A toy robot looks down when its antenna is pushed. Its eyes are a printed picture behind an opening in the face, and your part carries that picture.

Datum: head centre line (X), floor (Y up), head seam (Z forward). The opening is two joined ovals, spanning X -28.5 to 29.5 and Y 106.6 to 147.4. The face wall's inner side is at Z 18, and fixed ribs stand behind at Z 15.8. Side rails are at X -30.75 and 31.75, and at assembly your part is laid against stops at Y 158.3; after that, the slider sets its height. Two screw bosses, 6 mm across, stand at X -33 and 33, Y 97.

The drive is a slider with a 4.3 mm hole at X 0, Y 150.5, from Z 6.3 to 8.1. It moves 9 mm down and back. Between it and you is a fixed plate, Z 8.3 to 10.3, with a slot 5 mm wide for the link. No gap may show in any position, and a child will press a thumb on the picture. Yearly need: 100,000.

The picture must fill the opening at both ends of the stroke. That takes 40.8 mm of opening plus 9 mm of travel, and with 1.6 mm of cover below and above the plate becomes 53 mm high. It is 62 mm wide, which leaves 0.25 mm to each rail. Its lower corners are rounded to 12 mm, and so pass the screw bosses by 2.4 mm at the bottom of the stroke.

A flat plate 1.7 mm thick fits the 2.2 mm between face and ribs with 0.5 to spare. The ribs back it against a thumb, so it needs no stiffeners, and its front stays flat for printing.

The link is a 4 mm peg moulded on the back. It reaches through the slot to Z 5.8, past the far side of the slider's hole. It is chamfered at the tip to find the hole, and cored so that the printed face does not sink in front of it. Plate and peg are one ABS moulding, which saves a joint.

CAD program (OpenSCAD, mm):

```openscad
// Eye plate.

$fn = 96;

THIN = 1.8;
WALL = 2.0;
DRAFT = 1.0;
RIB_DRAFT = 0.6;
PIN_DRAFT = 0.55;
LEAD_IN = 0.5;
PILOT = 2.1;
PANEL = 20;  // the sunk face
INSIDE = PANEL - WALL;
FRAME_Z = 8.3;
EYE_PLATE = [-30.5, 31.5, 105, 158];
EYE_PLATE_T = 1.7;
EYE_PEG = [0, 150.5];
EYE_PEG_D = 4;
EYE_BACK = INSIDE - 0.3 - EYE_PLATE_T;
SLIDER_Z = FRAME_Z - 0.2 - THIN;
PEG_TIP = SLIDER_Z - 0.5;
eps = 0.01;

// A rounded corner of the plate, which narrows by the draft.
module corner(x, y, r) {
    translate([x, y, EYE_BACK])
        cylinder(h = EYE_PLATE_T, r1 = r, r2 = r - EYE_PLATE_T * tan(DRAFT));
}

module pad(low_r = 12, high_r = 4) {
    x0 = EYE_PLATE[0];
    x1 = EYE_PLATE[1];
    y0 = EYE_PLATE[2];
    y1 = EYE_PLATE[3];
    hull() {
        for (x = [x0 + low_r, x1 - low_r]) corner(x, y0 + low_r, low_r);
        for (x = [x0 + high_r, x1 - high_r]) corner(x, y1 - high_r, high_r);
    }
}

// Round boss: EYE_PEG_D across at the tip, wider toward the root, with a chamfered tip.
module post() {
    r = EYE_PEG_D / 2;
    length = EYE_BACK - PEG_TIP + eps;
    translate([EYE_PEG[0], EYE_PEG[1], PEG_TIP])
        rotate_extrude()
            polygon([
                [0, 0],
                [r - LEAD_IN, 0],
                [r + LEAD_IN * tan(RIB_DRAFT), LEAD_IN],
                [r + length * tan(RIB_DRAFT), length],
                [0, length]
            ]);
}

// Cored hole, which narrows from its mouth; here, the core of the peg.
module pilot() {
    length = EYE_BACK - PEG_TIP;
    translate([EYE_PEG[0], EYE_PEG[1], PEG_TIP - eps])
        cylinder(
            h = length + eps,
            r1 = PILOT / 2 + eps * tan(PIN_DRAFT),
            r2 = PILOT / 2 - length * tan(PIN_DRAFT)
        );
}

// Its front takes the print of the eyes, which is left off.
module eye_plate() {
    difference() {
        union() {
            pad();
            post();
        }
        pilot();
    }
}

eye_plate();
```
